- Ties a rover's translucent wheel to its gearmotor shaft and sheds water from the motor housing's open end.
- Datum: centre of the wheel's inner face; z outward along the axle (mm).
- Wheel: pocket 30 across to z 17, then a 6 mm centring hole to z 19. Resin is poured round the hub. A 3 mm radial hole from the tread meets the pocket at z 12.7. During the pour a waxed pin in this hole lines the hub up and keeps the key's way open.
- Shaft: 3 across, 2.5 over its flat, z 6.7 to 16.7, flat from z 7.7. A 4 mm bush surrounds it up to z 7.5.
- Fixed housing: round nose, 19 across, ending at z 6.7, with an 18 x 16 shoulder, 23 across its corners, at z -2.3.
- 44 N across the shaft; 0.12 Nm when blocked.
- The wheel must come off the shaft with a key through the tread.
- Drips, slush, -20 °C. 10 a year.

Resin grips shape better than a smooth wall, so the hub has six toothed tiers, 1.4 mm thick and 28 mm across. Blocked torque is only 0.12 / 0.013 = 9 N at the teeth. The three outer tiers are pierced with 2.5 mm holes that the resin fills. Sintered PA12 suits this because the powder carries the tiers and no supports have to be cut out.

The inner half is a cup with a 20 mm bore, 0.5 mm clear of the nose all round and at its end. Its lip stands 1.3 mm out of the wheel, so water running down the wheel drops off before the gap.

The D bore has 0.2 mm of play and stops at the shaft's end. A cone at its mouth clears the bush. A boss 7.5 mm wide runs out to 14 mm radius at z 12.7 and takes a brass insert for an M2.5 set screw on the flat, in line with the tread's hole. A 5.7 mm pin centres the hub in the wheel.

The part in FreeCAD (millimetres):

```python
"""Hub."""

import FreeCAD as App
import Part
from FreeCAD import Vector

WHEEL_W = 25.4
HUB_POCKET = 17  # depth
PILOT_D, PILOT_DEPTH = 6, 2  # centres the hub in its pocket
SHAFT_D, SHAFT_FLAT, SHAFT_L = 3, 2.5, 10
BUSH_D = 4
OVERHANG = 6  # of the wheel's mid-plane beyond the gearbox, so that the load falls on the middle of the shaft's flat
GRUB_D = 2.5
GRUB_INSERT = 4
SET_PLAY, INSERT_OVER = 0.2, 1  # by which the screw's hole and the insert's body are wider than the thread
INSERT_BITE = 0.1  # the hole is this much under the body, and 0.5 under the knurl, which melts into the wall and is not drawn
NOSE_D = 19
LEAD_IN = 0.5
WHEEL_AT = OVERHANG - WHEEL_W / 2  # the wheel's inner face, from the gearbox's face
CUP_D, CUP_LIP = 24, 1.3  # the cup covers the housing's mouth, and its lip sheds what runs down the wheel
CUP_GAP = 0.5  # round the nose and before it; packed with low-temperature silicone grease, it keeps meltwater out
CUP_DEPTH = CUP_GAP - WHEEL_AT
TIER_T, TIER_PITCH = 1.4, 2.8
CUP_TIERS = [k * CUP_DEPTH / 2 for k in range(3)]  # the last is the cup's floor
PIERCED_TIERS = [CUP_DEPTH + k * TIER_PITCH for k in (1, 2, 3)]
TOOTH_D, TEETH, TOOTH_W = 28, 12, 3.6
CORE_D, KEY_HOLE_D, KEY_HOLE_R = 9, 2.5, 8.5
BORE_PLAY, PILOT_PLAY = 0.2, 0.3
GRUB_BOSS_W, GRUB_TOP = 7.5, TOOTH_D / 2  # in the wheel's mid-plane; the fill closes over the insert's rim


def polar(shape):
    """Copies of the shape round the axle, one for each tooth."""
    return [shape.rotated(Vector(0, 0, 0), Vector(0, 0, 1), k * 360 / TEETH) for k in range(TEETH)]


def hub_solid():
    """The hub without its hollows; z = 0 is the wheel's inner face."""
    pilot_top = HUB_POCKET + PILOT_DEPTH - LEAD_IN
    cup = Part.makeCylinder(CUP_D / 2, CUP_LIP + CUP_DEPTH, Vector(0, 0, -CUP_LIP))
    core = Part.makeCylinder(CORE_D / 2, HUB_POCKET)
    pilot = Part.makeCylinder((PILOT_D - PILOT_PLAY) / 2, pilot_top)
    hub = cup.multiFuse([core, pilot]).removeSplitter()
    ends = [e for e in hub.Edges
            if abs(e.CenterOfMass.z + CUP_LIP) < 1e-3 or abs(e.CenterOfMass.z - pilot_top) < 1e-3]
    hub = hub.makeChamfer(LEAD_IN, ends)
    parts = []
    for z in CUP_TIERS + PIERCED_TIERS:
        tooth = Part.makeBox(TOOTH_D - CUP_D, TOOTH_W, TIER_T,
                             Vector(CUP_D - TOOTH_D / 2, -TOOTH_W / 2, z))
        tier = Part.makeCylinder(CUP_D / 2, TIER_T, Vector(0, 0, z)).multiFuse(polar(tooth))
        if z in PIERCED_TIERS:
            key_hole = Part.makeCylinder(KEY_HOLE_D / 2, TIER_T, Vector(KEY_HOLE_R, 0, z))
            tier = tier.cut(polar(key_hole))
        parts.append(tier.removeSplitter())
    # the set screw's boss
    parts.append(Part.makeBox(GRUB_BOSS_W, GRUB_TOP, HUB_POCKET - CUP_DEPTH,
                              Vector(-GRUB_BOSS_W / 2, 0, CUP_DEPTH)))
    for part in parts:
        hub = hub.fuse(part).removeSplitter()
    return hub


bore = SHAFT_D + BORE_PLAY
cup_r = NOSE_D / 2 + CUP_GAP
hub = hub_solid()
hub = hub.cut(Part.makeCylinder(cup_r, CUP_LIP + CUP_DEPTH, Vector(0, 0, -CUP_LIP)))
mouth = [e for e in hub.Edges
         if abs(e.CenterOfMass.z + CUP_LIP) < 1e-3 and abs(e.BoundBox.XLength - 2 * cup_r) < 0.1]
hub = hub.makeChamfer(LEAD_IN, mouth)

# D bore for the N20 shaft; the shaft's end is the stop
shaft = Part.makeCylinder(bore / 2, SHAFT_L, Vector(0, 0, -WHEEL_AT))
flat = Part.makeBox(bore, bore, SHAFT_L,
                    Vector(-bore / 2, SHAFT_FLAT - SHAFT_D / 2 + BORE_PLAY / 2, -WHEEL_AT))
hub = hub.cut(shaft.cut(flat))

# clears the gearbox's bush and leads the shaft in
hub = hub.cut(Part.makeCone(BUSH_D / 2 + 1, bore / 2 - 0.6, 1.4, Vector(0, 0, CUP_DEPTH)))

grub_at, inward = Vector(0, GRUB_TOP, WHEEL_W / 2), Vector(0, -1, 0)
screw_hole = Part.makeCylinder((GRUB_D + SET_PLAY) / 2, GRUB_TOP, grub_at, inward)
counterbore = Part.makeCylinder((GRUB_D + INSERT_OVER - INSERT_BITE) / 2, GRUB_INSERT, grub_at, inward)
hub = hub.cut(screw_hole.fuse(counterbore))

result = hub.removeSplitter()
Part.show(result)
```
